In a two-cell battery holder, each cell's plus pip presses on one of these. It also joins the circuit to a metal strip and holds that strip to the plastic end wall.

Taking the seat under its head as datum:

- It passes through 1.7 mm: an ABS wall of 1.4 mm and a strip of 0.3 mm, both with 3.1 mm holes. The strip may lie on either side of the wall.
- The pip is up to 5.5 mm across and at least 1 mm high. A spring presses it on with up to 6.5 N. The contact face stands 1.3 mm above the datum.
- At one of the two places a 1 mm switch blade, lying flat on the datum plane, comes to rest against the side of the head.
- Current: 0.25 A, just under 1 A when the motor stalls. Constant vibration.
- The plastic must not crack in assembly.

Yearly need: 100,000.

One headed piece can be contact, conductor and fastener at once. I head it from brass wire and nickel-plate it, so that the contact face stays clean.

The head is 5.5 mm across and domed to 1.3 mm. A dome meets the pip near its middle even if the cell sits slightly askew. Below the dome the rim is straight for 0.5 mm, which gives the switch blade a square edge to stop on.

The shank is 3 mm, for the 3.1 mm holes, and once set it is 1.7 mm long between head and star. The blank's shank must be longer, about 3.3 mm: the star holds 5.2 mm³ of metal, which takes 1.6 mm of a tube with a section of 3.3 mm². Its end is hollow, with a 2.2 mm bore, about 2.6 mm deep in the blank, that leaves a 0.4 mm wall. In setting, this wall splits into five petals and spreads to a star 5.6 mm across. Thin petals fold with far less force than a solid end needs, so the wall is clamped rather than crushed.

The model, in CadQuery:

```python
"""Contact rivet, drawn as set. Its domed head is the contact for a cell's plus pip."""

import cadquery as cq

WALL = 1.4
STRIP = 0.3  # thickness of the metal strip
RIVET_D = 3
RIVET_BORE = 2.2
RIVET_HOLLOW = 1
STAR_D, STAR_T, PETALS, PETAL_W = 5.6, 0.4, 5, 1.6
BUTTON_D, BUTTON_H, BUTTON_RIM = 5.5, 1.3, 0.5  # the plus contact is a dome on a straight rim
DOME_H = BUTTON_H - BUTTON_RIM
DOME_R = ((BUTTON_D / 2) ** 2 + DOME_H**2) / (2 * DOME_H)
RIVET_GRIP = WALL + STRIP


def rivet_tail():
    """Shank from z = 0 down through wall and strip, with its hollow end split and spread into a star."""
    shank = cq.Workplane("XY").circle(RIVET_D / 2).extrude(-RIVET_GRIP)
    outline = (
        cq.Sketch()
        .circle(RIVET_D / 2)
        .parray(STAR_D / 4, 0, 360, PETALS)
        .slot(STAR_D / 2 - PETAL_W, PETAL_W)
        .reset()
        .clean()
    )
    star = cq.Workplane("XY", origin=(0, 0, -RIVET_GRIP)).placeSketch(outline).extrude(-STAR_T)
    hollow = (
        cq.Workplane("XY", origin=(0, 0, RIVET_HOLLOW - RIVET_GRIP))
        .circle(RIVET_BORE / 2)
        .extrude(-(RIVET_HOLLOW + STAR_T))
    )
    return shank.union(star).cut(hollow)


tail = rivet_tail()
rivet = (
    cq.Workplane("XZ")
    .lineTo(0, BUTTON_H)
    .radiusArc((BUTTON_D / 2, BUTTON_RIM), DOME_R)
    .lineTo(BUTTON_D / 2, 0)
    .close()
    .revolve(360, (0, 0, 0), (0, 1, 0))
    .union(tail)
)

result = rivet
```
